This is the fixed leaf of a hidden lid hinge. It holds the pin and also stops the lid at 90°.

Measure from the pin's axis at mid-width. The pin is 5 mm thick. The leaf hangs from it against a steel rail whose face is 5.65 mm behind the axis and whose top edge is 22.5 mm below it. Three M4 studs stand on the rail 33 mm below the axis, at x = 0 and ±55.5. Each has a foot 5.5 mm across, and we want 0.5 mm of adjustment every way.

The lid's leaf has knuckles 13.6 mm wide centred at x = -48.5, 7 and 62.5. Two springs on the pin each fill 27 mm, centred at x = ±27.75. The open lid hangs with its inner face 5.65 mm behind the axis, down to 20 mm below it, and must not rub on the knuckles.

A 50 N knock lands on the lid's edge, 130 mm from the pin. Damp cabin air; 3,000 a year.

A curled leaf needs soft steel, so this is 2.5 mm DC01: laser cut, swaged, curled and zinc plated. The eye's inner radius is 2.65 mm, just over one thickness, and leaves 0.3 mm of play on the pin.

Three knuckles, 13.6 mm wide at x = -62.5, -7 and 48.5, pair with the lid's and leave two 27.9 mm gaps for the springs. A 5° swage sets them in from the leaf's back. Their outside is then 5.15 mm from the axis, and the lid passes 0.5 mm clear.

The flat is 138.6 mm wide and ends 42 mm below the pin. It stands above the rail, so the lid's tail lands on its back. At the rail's edge the knock gives 50 x (130 + 22.5) = 7,625 N mm, or 53 MPa.

The stud holes are 6.5 mm, which gives each 5.5 mm foot its 0.5 mm of adjustment.

CAD program (CadQuery, mm):

```python
"""Rail leaf. Stands above the rail, so that the open lid's tail lands on its back.

Drawn lying flat, with the pin's axis at the origin: -Y is down and +Z is to the rear, toward the rail.
"""

from math import cos, radians, sin, tan
import cadquery as cq

BEND_R = 2.5
LEAF_T, LEAF_NOTCH, LEAF_CORNER, CURL = 2.5, 6, 3, 290
RAIL_LEAF = (42, 33)
SWAGE, SWAGE_ANGLE = 0.5, 5  # sets the knuckles in from the leaf's back, so that the lid swings clear of them
PIN_D = 5
PIN_PLAY = 0.3
EYE_R = (PIN_D + PIN_PLAY) / 2
LEAF_BACK = EYE_R + LEAF_T + SWAGE
KNUCKLE_PITCH, KNUCKLE_GAP, SPRING_GAP = 14, 0.4, 27.5
STUD_X = [k * (2 * KNUCKLE_PITCH + SPRING_GAP) for k in (-1, 0, 1)]  # one behind each pair of knuckles
KNUCKLE_X = [x - KNUCKLE_PITCH / 2 for x in STUD_X]
PIN_GRIP = 6 * KNUCKLE_PITCH + 2 * SPRING_GAP
HINGE_L = PIN_GRIP - KNUCKLE_GAP
STUD_HOLE = 6.5


def polar(r, angle, center=(0, 0)):
    return center[0] + r * cos(radians(angle)), center[1] + r * sin(radians(angle))


def leaf_outline(width, studs, reach):
    """The flat of the leaf, with fingers that reach so far past the pin."""
    height = 2 * LEAF_BACK
    plate = (
        cq.Workplane("XY")
        .moveTo(0, -(width + LEAF_NOTCH) / 2)
        .rect(HINGE_L, width - LEAF_NOTCH)
        .extrude(height, both=True)
        .edges("|Z and <Y")
        .fillet(LEAF_CORNER)
    )
    fingers = (
        cq.Workplane("XY")
        .pushPoints([(x, (reach - LEAF_NOTCH) / 2) for x in KNUCKLE_X])
        .rect(KNUCKLE_PITCH - KNUCKLE_GAP, LEAF_NOTCH + reach)
        .extrude(height, both=True)
    )
    holes = (
        cq.Workplane("XY")
        .pushPoints([(x, -studs) for x in STUD_X])
        .circle(STUD_HOLE / 2)
        .extrude(height, both=True)
    )
    return plate.union(fingers).cut(holes)


def leaf_section(width):
    """Section of a leaf, from its edge over the swage and around the curl."""
    start = 90 - SWAGE_ANGLE
    end = start - CURL
    middle = (start + end) / 2
    eye_outer = EYE_R + LEAF_T

    z = LEAF_BACK - LEAF_T / 2
    curl_y, curl_z = polar(EYE_R + LEAF_T / 2, start)
    kink_y = curl_y - (z - curl_z) / tan(radians(SWAGE_ANGLE))
    bend_outer = BEND_R + LEAF_T
    bend = (
        kink_y - (BEND_R + LEAF_T / 2) * tan(radians(SWAGE_ANGLE / 2)),
        LEAF_BACK - bend_outer,
    )

    return (
        cq.Workplane("YZ")
        .moveTo(-width, LEAF_BACK - LEAF_T)
        .lineTo(*polar(BEND_R, 90, bend))
        .threePointArc(polar(BEND_R, 90 - SWAGE_ANGLE / 2, bend), polar(BEND_R, start, bend))
        .lineTo(*polar(EYE_R, start))
        .threePointArc(polar(EYE_R, middle), polar(EYE_R, end))
        .lineTo(*polar(eye_outer, end))
        .threePointArc(polar(eye_outer, middle), polar(eye_outer, start))
        .lineTo(*polar(bend_outer, start, bend))
        .threePointArc(polar(bend_outer, 90 - SWAGE_ANGLE / 2, bend), polar(bend_outer, 90, bend))
        .lineTo(-width, LEAF_BACK)
        .close()
    )


def hinge_leaf(width, studs):
    """The pin lies along x. The two leaves, end for end, leave two gaps for the springs."""
    leaf = leaf_section(width).extrude(HINGE_L / 2, both=True)
    return leaf.intersect(leaf_outline(width, studs, LEAF_BACK))


result = hinge_leaf(*RAIL_LEAF)
```
